Handle and latch keeper for the hinged lid of a spin coater, in one place at the lid's front. 400 a year.

Measure heights from the lid's lower edge, and distances outward from the lid's surface, a vertical cylinder of radius 127 mm.

- The lid's wall is polypropylene, at least 17 mm thick, and may be tapped.
- A sprung latch on the drum ends in a hook 50.8 mm wide. Its underside is at height 18.3, and its tip reaches in to 12 mm from the lid. The latch's plate stands from 17 mm outward and reaches up to height 28.
- Lowering the lid must push the hook aside by itself; then it must catch by at least 4 mm.
- Fingers in gloves lift here. On a locked lid they may pull with 100 N.
- Any metal has to be covered against acetone and resist.

Putting the grip and the catch in one block sends a pull on the locked lid straight from hand to hook, and hardly through the lid. It is milled from polypropylene, back first, with a hollow of radius 127 mm to sit on the lid.

The catch stands out 16.5 mm, so the hook overlaps it by 4.5 mm. Its top at 18 mm leaves 0.3 mm under the hook. Below, it slopes back to 11 mm, and that slope pushes the hook outward as the lid comes down.

The grip's underside is at 56.5 mm, which leaves 28 mm above the latch for fingers. It stands out 28.5 mm, and thickens from 8 mm at its edge to 11 mm at the root. Under 100 N at its edge the root bends with 100 × 17.5 / (50.8 × 11² / 6) = 1.7 MPa.

Two M4 screws hold the block. Their heads lie in 12 mm counterbores, deep enough for plugs to cover them.

The model, in OpenSCAD:

```openscad
// Lid handle.

$fn = 96;

BODY_R = 127;
EDGE = 0.5;
RIM_Z = 214;
LID_H = 87;
LATCH_W = 50.8;
HANDLE_T = 11;
HANDLE_H = 65.5;
GRIP_OUT = 28.5;
GRIP_T = 8;
CATCH_OUT = 16.5;
CATCH_H = 18;
HANDLE_SCREW_X = 11;
HANDLE_SCREW_Z = 249;
HANDLE_PLUG_D = 12;
HANDLE_GRIP = 3;
CLEARANCE = 4.5;  // for an M4 screw
ARC_STEPS = 24;
eps = 0.01;

function drum_y(x) = round(sqrt(BODY_R^2 - x^2) * 10) / 10;

function xy(p) = [p[0], p[1]];
function unit(v) = v / norm(v);

// The arc of radius r that rounds corner p between its neighbours a and b.
function arc(a, p, b, r) =
    let (
        u = unit(a - p),
        v = unit(b - p),
        half = acos(u * v) / 2,
        centre = p + unit(u + v) * r / sin(half),
        from = p + u * r / tan(half) - centre,
        to = p + v * r / tan(half) - centre,
        start = atan2(from[1], from[0]),
        sweep = sign(cross(from, to)) * (180 - 2 * half)
    )
    [for (i = [0 : ARC_STEPS])
        let (t = start + sweep * i / ARC_STEPS)
        centre + r * [cos(t), sin(t)]];

// A closed profile through corners [u, v], or [u, v, radius] where they are rounded.
module outline(points) {
    n = len(points);
    polygon([for (i = [0 : n - 1])
        each len(points[i]) == 3
            ? arc(xy(points[(i + n - 1) % n]), xy(points[i]), xy(points[(i + 1) % n]), points[i][2])
            : [points[i]]]);
}

// A screw hole towards the lid, with a wider plug hole towards the front.
module counterbored(d, length, head_d) {
    rotate([90, 0, 0]) {
        translate([0, 0, -length])
            cylinder(d = d, h = length + eps);
        cylinder(d = head_d, h = length);
    }
}

// The lid's outer cylinder, which the handle sits on.
module saddle() {
    translate([0, BODY_R, -RIM_Z])
        cylinder(r = BODY_R, h = RIM_Z + LID_H, $fn = 360);
}

back = BODY_R - drum_y(LATCH_W / 2) + 1;
under = HANDLE_H - GRIP_T - 1;

module handle() {
    difference() {
        rotate([90, 0, 90])
            linear_extrude(LATCH_W, center = true)
                outline([
                    [back, EDGE],
                    [back, HANDLE_H],
                    [-HANDLE_T, HANDLE_H],
                    [-GRIP_OUT, HANDLE_H - 1, 2],
                    [-GRIP_OUT, under, 1],
                    [-HANDLE_T, under - 2, 6.5],
                    [-HANDLE_T, CATCH_H],
                    [-CATCH_OUT, CATCH_H],
                    [-CATCH_OUT, CATCH_H / 2],
                    [-HANDLE_T, EDGE]
                ]);
        saddle();
        for (s = [-1, 1])
            translate([s * HANDLE_SCREW_X, -HANDLE_GRIP, HANDLE_SCREW_Z - RIM_Z])
                counterbored(CLEARANCE, HANDLE_T, HANDLE_PLUG_D);
    }
}

handle();
```
